- Upper half of the hand control on a toy dog's leash, for a child from 3 years.
- Datum: the joint plane with the lower half, origin at the middle of the round body.
- Three 2.6 × 8 mm tapping screws come up from the lower half at (−22, −9), (19, −23) and (−3, 19). Their heads seat 3 mm below the joint.
- Two push buttons, 5.4 mm across and 12 mm apart, sit in the rim near (24, 28), half in each housing.
- Behind them stands a circuit board, 21 × 16 × 1.6 mm, on edge across the joint. Its face is 8.7 mm in from the rim: the buttons reach in 3.7 mm, and the switches on the board are 5 mm high.
- The 2.5 mm cord leaves at (−25, 24.5). A crimped stop, 5 mm across and 3 mm long, holds it inside against a 90 N pull.
- A label goes on top.
- Four small fingers must fit through the grip. Drops on hard floors.
- 50,000 a year.

A small hand sets the outline. The finger opening is about 31 by 56 mm at the joint, and the whole half about 107 by 78 mm and 10 mm high, with a rim that rounds over so no edge of the round body presses on the palm. The grip is too slim for the body's wide round: its two sides would meet in a bare ridge of about 90° along the top, right in the hand. A 1.5 mm radius cut into that ridge would lower the grip by over 2 mm where it is slimmest. So the grip's sides stay steeper, with about 0.5° of draft in the first 2 mm from the joint and more beyond, and turn in late, with radii over 1 mm, to a narrow flat that they meet at over 150°. This costs 1 to 2 g of ABS. The lower half's designer is asked for the same grip before the moulds are cut.

It is moulded in brown ABS in a polished mould, since the outside is bare. The round body is hollow with a 1.7 mm wall. Beside the finger opening, near (36, −4), the hollow's edge is drawn in by 0.6 mm, as the wall would otherwise thin to about 1.1 mm there. The lower half's designer is asked for the same 0.6 mm. The grip is a slim solid bar; the mould is fed there because the thickest part freezes last, and recesses thin it where it joins the body.

Spigots 5.2 mm across stand 1 mm past the joint. They line up the two halves and hold the screws' threads.

A slot grips the board's edge, so pressing a button pushes against the housing and not on solder joints. Half-round notches take the buttons and the cord. The cord's stop bears on about 14 mm² of wall, shared by both halves: 90/14 = 6 MPa. Two ribs back the wall there.

The model, in FreeCAD:

```python
"""Handle top."""

import math
import FreeCAD as App
import Part
from FreeCAD import Vector

UP = Vector(0, 0, 1)
DOWN = Vector(0, 0, -1)
PIN_DRAFT = 0.6
PLAY = 0.2
LEAD_IN = 0.3
PILOT_D = 2.1
POST_D = 5.2
TUBE_D = 8
RIB = 1.4
ANCHOR_WIDE = 5.6
CORD_D = 2.5
HANDLE_HALF = 10
HANDLE_WALL = 1.7
BUTTON_ROOTS, CORD_ROOT, CORD_WAY = ((30, 26), (18.6, 29.6)), (-25, 24.5), 126
DRUM_RIM = (*BUTTON_ROOTS, (4, 31.5), (-12, 30), CORD_ROOT, (-34, 14.5), (-38, 1), (-36, -11), (-28, -22), (-15, -30.5), (0, -35), (14, -36.5))
HANDLE_RIM = (*DRUM_RIM, (25, -37.5), (35, -42.5), (45, -46.5), (56, -46.5), (65, -41), (69, -29), (67, -13), (61, 1.5), (51, 13.5), (40, 21))
GRIP_HOLE = ((36.5, 3), (38, 11), (43, 14), (50, 9), (57, 0), (60.5, -9), (62, -16), (64.3, -23), (64.5, -31), (61.5, -38.5), (54.5, -42.5),
             (45.5, -42.3), (37.5, -38.5), (33.5, -30), (35, -14))
RIM_PROFILE = ((0, 0), (0.1, 2.2), (0.35, 4.4), (0.9, 6.5), (1.9, 8.3), (3.4, 9.5), (5.5, HANDLE_HALF))  # inset, height
SLIM_BAR, BAR_DRAFT = 2 * RIM_PROFILE[-1][0], 1.2  # a bar under this width has no room for the full profile on both sides
DRUM_ROOM = (*DRUM_RIM, (24, -36), (31, -32), (32.5, -22), (35, -12), (36.2, -3), (35.5, 6), (37, 14), (36.5, 21.5))
GRIP_ROOTS = (((26, -30), 4.4, (32.6, -37.7), 1.3), ((32, 17), 4.8, (39.3, 17.2), 1.7))  # coring
HANDLE_SCREWS = ((-22, -9), (19, -23), (-3, 19))
BUTTON_D = 5.5
BUTTON_BACK = 3.7
TACT_HIGH = 5
BUTTON_BOARD = (21, 16, 1.6)


def step(at, way, length):
    return at[0] + length * math.cos(math.radians(way)), at[1] + length * math.sin(math.radians(way))


def spread(length, draft=PIN_DRAFT):
    return abs(length) * math.tan(math.radians(draft))


BUTTON_MID = (Vector(*BUTTON_ROOTS[0]) + Vector(*BUTTON_ROOTS[1])) * 0.5
BUTTON_ROW = (Vector(*BUTTON_ROOTS[1]) - Vector(*BUTTON_ROOTS[0])).normalize()
BUTTON_OUT = Vector(BUTTON_ROW.y, -BUTTON_ROW.x, 0)
BUTTON_WAY = math.degrees(math.atan2(BUTTON_OUT.y, BUTTON_OUT.x))


def winding(corners):
    """1 if the corners run anticlockwise, else -1."""
    return 1 if sum(a[0] * b[1] - a[1] * b[0] for a, b in zip(corners, corners[1:] + corners[:1])) > 0 else -1


def oblong(xs, ys, z):
    corners = [(xs[0], ys[0]), (xs[1], ys[0]), (xs[1], ys[1]), (xs[0], ys[1]), (xs[0], ys[0])]
    return Part.makePolygon([Vector(x, y, z) for x, y in corners])


def belt_line(a, ra, b, rb, z):
    """A line drawn tight round two circles."""
    way = math.degrees(math.atan2(b[1] - a[1], b[0] - a[0]))
    lean = math.degrees(math.acos((ra - rb) / math.dist(a, b)))
    p, back, q = (Vector(*step(a, w, ra), z) for w in (way + lean, way + 180, way - lean))
    r, front, s = (Vector(*step(b, w, rb), z) for w in (way - lean, way, way + lean))
    return Part.Wire([Part.Arc(p, back, q).toShape(), Part.LineSegment(q, r).toShape(),
                      Part.Arc(r, front, s).toShape(), Part.LineSegment(s, p).toShape()])


def peg(at, d, root, tip, draft):
    """A round post or hole along Z, d across at its tip and wider by the draft at its root."""
    way, length = UP if tip > root else DOWN, abs(tip - root)
    return Part.makeCone(d / 2 + spread(length, draft), d / 2, length, Vector(*at, root), way)


def rib(xs, ys, root, past):
    """A drafted rib along Z with those sizes at the seam, running on past it."""
    more, less = spread(root), spread(past)
    return Part.makeLoft([oblong((xs[0] + less, xs[1] - less), (ys[0] + less, ys[1] - less), -past),
                          oblong((xs[0] - more, xs[1] + more), (ys[0] - more, ys[1] + more), root)], True, True)


def pilot(at, mouth, floor):
    return peg(at, PILOT_D - 0.05, mouth, floor, PIN_DRAFT)


def screw_tubes(places, outside, past):
    """Bosses that stand on a half shell's floor, sized at its seam and running on past it."""
    return [peg(at, TUBE_D - 0.4 - 2 * spread(past), outside - 0.7, -past, PIN_DRAFT) for at in places]


def screw_spigots(places):
    """Spigots with a lead-in, in the half that takes the threads."""
    r = POST_D / 2
    corners = [(0, 0.5), (0, -1), (r - LEAD_IN, -1), (r, LEAD_IN - 1), (r, 0.5), (0, 0.5)]
    section = Part.Face(Part.makePolygon([Vector(x, 0, z) for x, z in corners]))
    spigot = section.revolve(Vector(0, 0, 0), UP, 360)
    return [spigot.translated(Vector(*at, 0)) for at in places]


def smooth_rim(rim):
    curve = Part.BSplineCurve()
    curve.interpolate(Points=[Vector(*p) for p in rim], PeriodicFlag=True)
    return curve.toShape()


def rim_sections(rim, profile, way=1, facing=None):
    """A smooth outline at each inset and height of the profile; way -1 grows it in place of shrinking it.

    Where the facing rim leaves only a slim bar, the inset shrinks with the bar's width and comes late: drafted sides and a round top.
    """
    curve, inward, count, most = smooth_rim(rim), Vector(0, 0, winding(rim) * way), 64, profile[-1][0]
    params = [curve.getParameterByLength(curve.Length * k / count) for k in range(count)]
    spots = [(curve.valueAt(t), inward.cross(curve.tangentAt(t))) for t in params]
    shares = [1] * count
    if facing:
        other = smooth_rim(facing)
        beyond = [other.valueAt(other.getParameterByLength(other.Length * k / 400)) for k in range(400)]
        shares = [min(1, min((p - q).Length for q in beyond) / SLIM_BAR) for p, _ in spots]

    def reach(inset, z, share):
        return share * most * (inset / most) ** (1 / share) + (1 - share) * spread(z, BAR_DRAFT)

    sections = []
    for inset, z in profile:
        outline = Part.BSplineCurve()
        outline.interpolate(Points=[p + n * reach(inset, z, share) + Vector(0, 0, z) for (p, n), share in zip(spots, shares)],
                            PeriodicFlag=True, Parameters=[float(k) for k in range(count + 1)])
        sections.append(Part.Wire([outline.toShape()]))
    return sections


def loft(sections):
    return Part.makeLoft(sections, True, False, False, 8)


def room_sections(wall):
    most = RIM_PROFILE[-1][0]
    return rim_sections(DRUM_ROOM, [(wall + inset * (1 - wall / most), z * (1 - wall / HANDLE_HALF) - 0.3 * (z == 0)) for inset, z in RIM_PROFILE])


def grip_coring():
    """Where the grip meets the drum."""
    root, tip = -0.5, 6.2
    less = spread(tip - root, 3)
    return [Part.makeLoft([belt_line(a, ra, b, rb, root), belt_line(a, ra - less, b, rb - less, tip)], True, True)
            for a, ra, b, rb in GRIP_ROOTS]


def notch(at, d, way):
    hole = Part.makeCylinder(d / 2, 5, Vector(0, 0, -3))
    lying = App.Rotation(UP, way) * App.Rotation(Vector(0, 1, 0), 90)
    return hole.transformed(App.Placement(Vector(*at, 0), lying).toMatrix())


def handle_notches():
    return [notch(CORD_ROOT, CORD_D + 0.1, CORD_WAY), *(notch(at, BUTTON_D + 0.3, BUTTON_WAY) for at in BUTTON_ROOTS)]


(wide, high, thick), floor = BUTTON_BOARD, HANDLE_HALF - HANDLE_WALL
board = App.Placement(BUTTON_MID - BUTTON_OUT * (BUTTON_BACK + TACT_HIGH + thick / 2), App.Rotation(UP, BUTTON_WAY - 90))


def board_block(length, width, bottom, top):
    block = Part.makeBox(length, width, top - bottom, Vector(-length / 2, -width / 2, bottom))
    return block.transformed(board.toMatrix())


half = loft(rim_sections(HANDLE_RIM, RIM_PROFILE, facing=GRIP_HOLE))
half = half.cut(loft(rim_sections(GRIP_HOLE, [(0.8 * inset, z * 1.04 - 0.3) for inset, z in RIM_PROFILE], -1, HANDLE_RIM)))

# The hollow, less all that stands in it
room = loft(room_sections(HANDLE_WALL))
for core in grip_coring():
    room = room.fuse(core)
for tube in screw_tubes(HANDLE_SCREWS, HANDLE_HALF, 1):
    room = room.cut(tube)

# Ribs that back the wall where the cord stop pulls on it
cord = App.Placement(Vector(*CORD_ROOT, 0), App.Rotation(UP, CORD_WAY))
for s in (1, -1):
    ribs = rib((-7, 0), sorted(s * (ANCHOR_WIDE / 2 + y) for y in (0.1, RIB)), HANDLE_HALF, 1)
    room = room.cut(ribs.transformed(cord.toMatrix()))

# A slot for the button board's edge, notches for the buttons and the cord
room = room.cut(board_block(wide + 2.6, thick + 2.6, floor + 0.5 - 3.3, floor + 0.5))
half = half.cut(room)
half = half.cut(board_block(wide + PLAY, thick + PLAY, -1, (high + PLAY) / 2))
for hole in handle_notches():
    half = half.cut(hole)

for spigot in screw_spigots(HANDLE_SCREWS):
    half = half.fuse(spigot)
for at in HANDLE_SCREWS:
    half = half.cut(pilot(at, -2, 7))

result = half
Part.show(result)
```
